Lower housing of a satellite's reaction wheel, four a year. Heights are from its mounting face, along the spin axis.

- Lower 608 bearing (22 mm outside): from -15 to -8.
- Motor stator: 40 mm across, from 0 to 8, with 37 mm windings 3.6 mm beyond each end. Its rotor runs with a 0.4 mm gap.
- Flywheel: 128 mm across, its rim from 13 up.
- Ring-shaped circuit board: 100 mm across, its spacers standing at 10, three M3 screws on an 88 mm circle.
- Cover: spigot 139.95 mm with an O-ring, reaching down to 21.5. Its flange lies at 28, with six M3 screws on a 148 mm circle.
- Two brackets under the mounting face: M4 screws from above at (±63.6, ±37.8).
- Sealed 12 mm connector, 38 mm off the axis, with M3 screws 11 mm to each side.
- The inside holds gas in vacuum. The wheel weighs 2.4 kg and sees 12 g.

The 0.4 mm motor gap rules this piece: bearing, stator and cover must share one axis. I turn it from 6061-T6 and bore all three seats in one chucking, 22.02, 40.05 and 140 mm across.

The stator rests on a shoulder at 0. Below it a 38 mm bore gives the end windings 2.4 mm of depth to spare. The chamber is 132 mm wide, 2 mm clear of the flywheel all round, and its floor lies 3 mm under the rim.

The cover's screws and the four mounting holes lie outside the 140 mm bore in which the O-ring seals, so they cannot leak. The board's threads stop inside the 10 mm floor for the same reason. Inside the seal, only the connector's hole goes through.

At 12 g the mounting carries 2.4 × 118 = 283 N, about 71 N a screw. The outside is 156 mm, enough to enclose the holes.

The part in CadQuery (millimetres):

```python
"""Wheel case."""

import math
import cadquery as cq

PITCH = {3: 0.5, 4: 0.7, 5: 0.8, 6: 1, 8: 1.25, 10: 1.5, 12: 1.75}
CLEAR = {3: 3.4, 4: 4.5, 5: 5.5, 6: 6.6, 8: 8.5, 10: 11, 12: 13}
LEAD_IN = 0.5
GRID = 90
WHEEL_D, WHEEL_ROOM, WHEEL_PILOT, WHEEL_CIRCLE = 156, 132, 140, 148
CASE_FLOOR = 10
CASE_STEP = 21
CASE_H = 28
WHEEL_BEARING, WHEEL_BEARING_Z = (8, 22, 7), (-15, 42)  # 608
BEARING_SEAT_D = WHEEL_BEARING[1] + 0.02
MOTOR_OD = 40
DRIVER_CIRCLE = 88
FEEDTHROUGH_X = 38
FEEDTHROUGH_EARS = [(0, -11), (0, 11)]
CHEEK_SIDE = GRID / math.sqrt(2)
WHEEL_MOUNT = math.sqrt((WHEEL_CIRCLE / 2) ** 2 - CHEEK_SIDE**2)
UP, DOWN = (0, 0, 1), (0, 0, -1)


def level(z, outward=UP):
    return cq.Workplane(cq.Plane((0, 0, z), (1, 0, 0), outward))


def tap(places, d, depth):
    """Blind threads, drilled three pitches deeper."""
    return places.cboreHole(round(d - PITCH[d], 1), d, depth, depth + 3 * PITCH[d])


def turn(points):
    """Revolves an outline of (diameter, z) about z."""
    outline = cq.Workplane("XZ").polyline([(d / 2, z) for d, z in points]).close()
    return outline.revolve(360, (0, 0, 0), (0, 1, 0))


FEEDTHROUGH_SCREWS = [(FEEDTHROUGH_X + x, y) for x, y in FEEDTHROUGH_EARS]

seat, low = BEARING_SEAT_D, WHEEL_BEARING_Z[0]
case = turn([(0, low - 4), (32, low - 4), (32, -9), (50, -9), (50, 0), (WHEEL_D, 0), (WHEEL_D, CASE_H), (WHEEL_PILOT + 1.2, CASE_H), (WHEEL_PILOT, CASE_H - 1.5),
             (WHEEL_PILOT, CASE_STEP), (WHEEL_ROOM, CASE_STEP), (WHEEL_ROOM, CASE_FLOOR), (MOTOR_OD + 1, CASE_FLOOR), (MOTOR_OD + 0.05, CASE_FLOOR - LEAD_IN),
             (MOTOR_OD + 0.05, 0), (MOTOR_OD - 2, 0), (MOTOR_OD - 2, -6), (seat + 1, -6), (seat, -6 - LEAD_IN), (seat, low), (18, low), (18, low - 1.5), (0, low - 1.5)])
case = tap(case.copyWorkplane(level(CASE_H)).polarArray(WHEEL_CIRCLE / 2, 0, 360, 6), 3, 9)
case = tap(case.copyWorkplane(level(CASE_FLOOR)).polarArray(DRIVER_CIRCLE / 2, 60, 360, 3), 3, 6)
case = case.copyWorkplane(level(CASE_H)).rarray(2 * CHEEK_SIDE, 2 * WHEEL_MOUNT, 2, 2).hole(CLEAR[4], CASE_H)
case = case.copyWorkplane(level(CASE_FLOOR)).pushPoints([(FEEDTHROUGH_X, 0)]).hole(12.1, CASE_FLOOR)
case = tap(case.copyWorkplane(level(0, DOWN)).pushPoints(FEEDTHROUGH_SCREWS), 3, 6)

result = case
```
